This housing on a survey boat's bow keeps a computer dry and carries a lidar on its lid. Datum: centre of the underside, x aft, y starboard, z up, mm.

- Stands on a flat metal plate; M4 screws from below at x ±28, y ±55.
- Computer: 100 × 79, underside at z 9 beside its foot, top at z 29. Its 40 square heat foot must touch the plate at the datum.
- Seal round that foot: sponge, 62 square outside, 52 inside, 3 thick.
- Lid: tongue 3.6 wide, reaching 2.1 below the rim on a 204 × 154 midline, over a 3 × 5 sponge. It carries 0.4 kg.
- Latches: four, 20 N each, bow and stern walls at y ±50; screws ±3.5, 21 below the rim.
- M12 glands: stern wall, y ±22, z 22. M12 vent: starboard wall, x 50, z 22.
- Spare lead for laying the lid aside must fit inside.
- IP67, sunlight. Ten a year.

A one-piece tub with a sealed hole in its floor, ten times a year, is work for a filament printer. ASA is chosen for the sun. Epoxy and paint close the print's pores.

The walls are 206 × 156 mm, 2 mm thick, with the rim at 50 mm. That leaves height over the computer for the looped lead. The rim thickens into a band with a 4.6 × 5.5 mm groove for the lid's sponge.

The floor has a 44 mm square window, 2 mm clear of the heat foot all round. A 72 mm collar, 4 mm thick, surrounds it, with a recess 2 mm deep underneath that squeezes the 3 mm seal. Two ribs, 4 mm wide, run from foot to foot across the collar. They carry the screws' pull to the seal, which lies between the feet.

Sloped pads behind the latches keep their screw holes blind.

The model, in build123d:

```python
"""Lidar box."""

from build123d import *

PLAY = 0.3  # on each side of the floor's seal in its recess
LIDAR_BOX = (206, 156, 50, 12)
BOX_WALL = 2
BAND_OUT = 3
BAND_IN = 3
BAND_H = 8
GROOVE_W = 4.6
GROOVE_DEPTH = 5.5
LATCH_FOOT = 1.5
GUARD_X, GUARD_T, GUARD_OUT, GUARD_H = 12.5, 2, 9, 22  # ribs on both sides of a latch
PAD_DEPTH = 10.5
LIDAR_FEET = [(x, y) for x in (-28, 28) for y in (-55, 55)]
COMPUTER_Z = 14
FLOOR_WINDOW, FLOOR_COLLAR, FLOOR_SEAL, FLOOR_SEAL_W, FLOOR_RIB = 44, 72, 57, 5, 4
SPACER_T = 2
INSERT = {3: 5, 4: 6, 5: 6}  # length
PILOT = 2.3  # for a 2.9 tapping screw
UP = (0, 0, 1)
DOWN = (0, 0, -1)
AFT = (1, 0, 0)
FORE = (-1, 0, 0)
STARBOARD = (0, 1, 0)
SIDES = (-1, 1)
UNDER = (Align.CENTER, Align.CENTER, Align.MAX)


def seat(x, y, z, way=UP):
    return Plane((x, y, z), x_dir=AFT if way[0] == 0 else STARBOARD, z_dir=way).location


def sunk(seats, depth):
    return [s * Pos(0, 0, -depth) for s in seats]


def behind(seats, depth):
    """The seats on the far face of a wall of that depth."""
    return [s * Rot(180, 0, 0) for s in sunk(seats, depth)]


def wall_seat(box, way, along, z):
    """A seat on a box's wall; its y points up."""
    x, y = (way[0] * box[0] / 2, along) if way[0] else (along, way[1] * box[1] / 2)
    return Plane((x, y, z), x_dir=(-way[1], way[0], 0), z_dir=way).location


LIDAR_LATCHES = [wall_seat(LIDAR_BOX, way, s * 50, LIDAR_BOX[2]) for way in (AFT, FORE) for s in SIDES]
LATCH_SCREWS = [Pos(x * 3.5, -21, LATCH_FOOT) for x in SIDES]
LIDAR_GLANDS = [wall_seat(LIDAR_BOX, AFT, s * 22, 22) for s in SIDES]
LIDAR_VENT = wall_seat(LIDAR_BOX, STARBOARD, 50, 22)


def hole(seats, d, depth):
    with Locations(*seats):
        Cylinder(d / 2, depth, align=UNDER, mode=Mode.SUBTRACT)


def boss(seats, d, depth):
    with Locations(*seats):
        Cylinder(d / 2, depth, align=UNDER)


def insert_holes(seats, size, extra=2):
    hole(seats, size + 1, INSERT[size] + extra)


def block(xs, ys, zs, mode=Mode.ADD, at=Location()):
    with Locations(at * Pos(sum(xs) / 2, sum(ys) / 2, sum(zs) / 2)):
        Box(abs(xs[1] - xs[0]), abs(ys[1] - ys[0]), abs(zs[1] - zs[0]), mode=mode)


def outline(points, plane=Plane.XZ):
    """A face through corner points; a point in a list of its own is the middle of an arc."""
    with BuildSketch(plane) as face:
        with BuildLine():
            for last, this, following in zip(points[-1:] + points, points, points[1:] + points[:1]):
                if isinstance(this, list):
                    ThreePointArc(last, this[0], following)
                elif not isinstance(following, list):
                    Line(this, following)
        make_face()
    return face.sketch


def rounded(length, width, corner, z=0, at=(0, 0)):
    with BuildSketch(Plane.XY.offset(z)) as face:
        with Locations(at):
            RectangleRounded(length, width, corner)
    return face.sketch


def grown(box, by, z):
    """The outline of a box's wall, moved outward."""
    return rounded(box[0] + 2 * by, box[1] + 2 * by, max(box[3] + by, 1), z)


GASKET_LINE = (BAND_OUT - BOX_WALL - BAND_IN) / 2


def guard_ribs(latch, profile):
    for x in SIDES:
        extrude(latch * outline(profile, Plane.YZ.offset(x * GUARD_X)), GUARD_T / 2, both=True)


def box_shell(box, latches):
    """An open box with a band round its rim, the gasket's groove, and pads and guard ribs for the latches."""
    rim, band = box[2], box[2] - BAND_H
    extrude(grown(box, 0, 0), rim)
    loft([grown(box, 0, band - BAND_OUT), grown(box, BAND_OUT, band), grown(box, BAND_OUT, rim)], ruled=True)
    loft([grown(box, -BOX_WALL, BOX_WALL), grown(box, -BOX_WALL, band - BAND_IN), grown(box, -BOX_WALL - BAND_IN, band + 1),
          grown(box, -BOX_WALL - BAND_IN, rim)], ruled=True, mode=Mode.SUBTRACT)
    for latch in latches:
        guard_ribs(latch, [(0, -1), (0, GUARD_OUT), (-GUARD_H, GUARD_OUT), (-GUARD_H - GUARD_OUT - 1, -1)])
        wall_pad(latch * Pos(0, LATCH_SCREWS[0].position.Y, 0), 15)
        hole(sunk([latch * s for s in LATCH_SCREWS], LATCH_FOOT), PILOT, PAD_DEPTH - BOX_WALL)
    extrude(grown(box, GASKET_LINE + GROOVE_W / 2, rim) - grown(box, GASKET_LINE - GROOVE_W / 2, rim), -GROOVE_DEPTH, mode=Mode.SUBTRACT)


def wall_pad(place, width):
    """A pad inside a wall that keeps a screw hole blind; its underside slopes."""
    extrude(place * outline([(4, -1), (4, -PAD_DEPTH), (-4, -PAD_DEPTH), (-3 - PAD_DEPTH, -1)], Plane.YZ), width / 2, both=True)


def floor_seal(width):
    """The band round the window in the lidar box's floor."""
    return rounded(FLOOR_SEAL + width, FLOOR_SEAL + width, 6 + width / 2) - rounded(FLOOR_SEAL - width, FLOOR_SEAL - width, 6 - width / 2)


feet = [seat(x, y, 0, DOWN) for x, y in LIDAR_FEET]
with BuildPart() as part:
    box_shell(LIDAR_BOX, LIDAR_LATCHES)
    boss(behind(feet, 9), 11, 8)
    extrude(rounded(FLOOR_COLLAR, FLOOR_COLLAR, 12), SPACER_T + BOX_WALL)
    for x, y in LIDAR_FEET[::2]:  # ribs from foot to foot press the collar on its gasket
        block((x - FLOOR_RIB / 2, x + FLOOR_RIB / 2), (y, -y), (1, 8))
    extrude(floor_seal(FLOOR_SEAL_W + 2 * PLAY), SPACER_T, dir=UP, mode=Mode.SUBTRACT)
    extrude(rounded(FLOOR_WINDOW, FLOOR_WINDOW, 1), COMPUTER_Z, mode=Mode.SUBTRACT)
    insert_holes(feet, 4, 1)
    hole(LIDAR_GLANDS + [LIDAR_VENT], 12.3, BOX_WALL)

result = part.part
```
